The pivot pins in a rover's gripper are acetal and go in from above. Each has a spigot of 3.54 mm diameter that passes through a 4.6 mm thick plastic part and sticks out 3 mm below. The last 0.8 mm of the spigot tapers to 2.9 mm.

We need whatever holds that part up against the pin's shoulder for good. A link or crank on the pin pulls sideways with up to 11 N, several millimetres above, and tries to tip the pin out. The rover's deck lies 7.4 mm below the plastic part, and some of these pins swing across it. Seven per rover, so 350 a year, fitted by hand on an arbor press. Dry indoor use.

A plain ring pressed on the spigot does this with no thread, clip or groove. I turn it from acetal rod, the pin's own material, so both grow alike with warmth.

The ring is 8 mm across, which leaves a seat nearly 2 mm wide under the plastic part. It is 3 mm thick, so the spigot ends flush and 4.4 mm stay free above the deck. The hole is reamed to 3.5 mm, 0.04 under the spigot.

That interference presses with about 2800 x 0.04 / 3.5 x 0.40 = 13 MPa. Over the 1.9 mm of full contact, at a friction of 0.2, it takes some 50 N to push the cap off. Acetal creeps, so I count on half.

A 0.3 mm countersink in the seating face starts the cap on the taper, and the lower rim has a 0.4 mm chamfer.

CAD program (CadQuery, mm):

```python
"""Pin cap. Pressed on the spigot's end, it keeps the finger or base against the pin's shoulder."""

import cadquery as cq

EDGE, LEAD_IN = 0.4, 0.3  # chamfer on the lower rim, countersink at the mouth of the reamed hole
HEAD_D = 8
CAP_T = 3
SPIGOT_HOLE = 3.5

cap = (
    cq.Workplane("XY")
    .circle(HEAD_D / 2)
    .extrude(-CAP_T)
    .faces("<Z")
    .edges()
    .chamfer(EDGE)
    .faces(">Z")
    .workplane()
    .cskHole(SPIGOT_HOLE, SPIGOT_HOLE + 2 * LEAD_IN, 90)
)

result = cap
```
